- One of two lengthwise members under a mobile robot cart. It joins the castors to the cabinet floor.
- Datum: the inner face of the cabinet's rear wall, which closes the rear end.
- Above: a 20 mm floor plate, from 0 to 666 mm.
- Below: castor pads, 96 mm long and 80 mm wide, centred at 50 and 916 mm; the rear one sits 12 mm further outboard than the front one. The floor plate's underside is 30 mm above the pads.
- Inner side: two cross members, 100 mm wide and 30 mm high, centred at 50 and 618 mm.
- Load to allow for: 1,500 N upward at the front castor, with the arm stretched out and the floor uneven.
- All joints are welded all round, and the front end gets a welded cover. The floor is washed wet.
- 100 a year.

The front castor stands 250 mm beyond the floor plate, so the leg is a short cantilever: 1,500 N × 250 mm = 375 N m. Only 30 mm of height is available, so I take the strength from width. Box section 100 x 30 x 3 mm has a section modulus of about 7,600 mm³, which gives 49 MPa, low for stainless 304. Its 100 mm width also gives the castor pads a broad seat.

Stock section needs only sawing. The length is 963 mm, which with the welded end cover carries it across the front pad. Stainless suits the wet floor without paint, and the 4 mm outer corners leave no sharp edge.

Once both ends are welded shut, heated air would blow through the last bead. A 4 mm vent at mid-length, in the underside, lets it out.

The model, in FreeCAD:

```python
"""Leg."""

import FreeCAD as App
import Part
from FreeCAD import Vector

CAB_LENGTH = 670
SHEET = 2
LEG, LEG_OUT, LEG_VENT = (100, 30, 3, 4), 298, 4  # width, height, wall, corner
LEG_LENGTH = LEG_OUT - LEG[2] + CAB_LENGTH - SHEET


def rounded_bar(length, width, height, corner, z):
    """A bar along x with rounded long edges, its underside at z."""
    bar = Part.makeBox(length, width, height, Vector(0, -width / 2, z))
    return bar.makeFillet(corner, [e for e in bar.Edges if abs(e.Length - length) < 1e-6])


def leg_vent(length):
    return Part.makeCylinder(LEG_VENT / 2, LEG[2] + 1, Vector(length / 2, 0, -0.5))


length = LEG_LENGTH

width, height, wall, corner = LEG
tube = rounded_bar(length, width, height, corner, 0)
tube = tube.cut(rounded_bar(length, width - 2 * wall, height - 2 * wall, corner - wall, wall))
tube = tube.cut(leg_vent(length))

result = tube
Part.show(result)
```
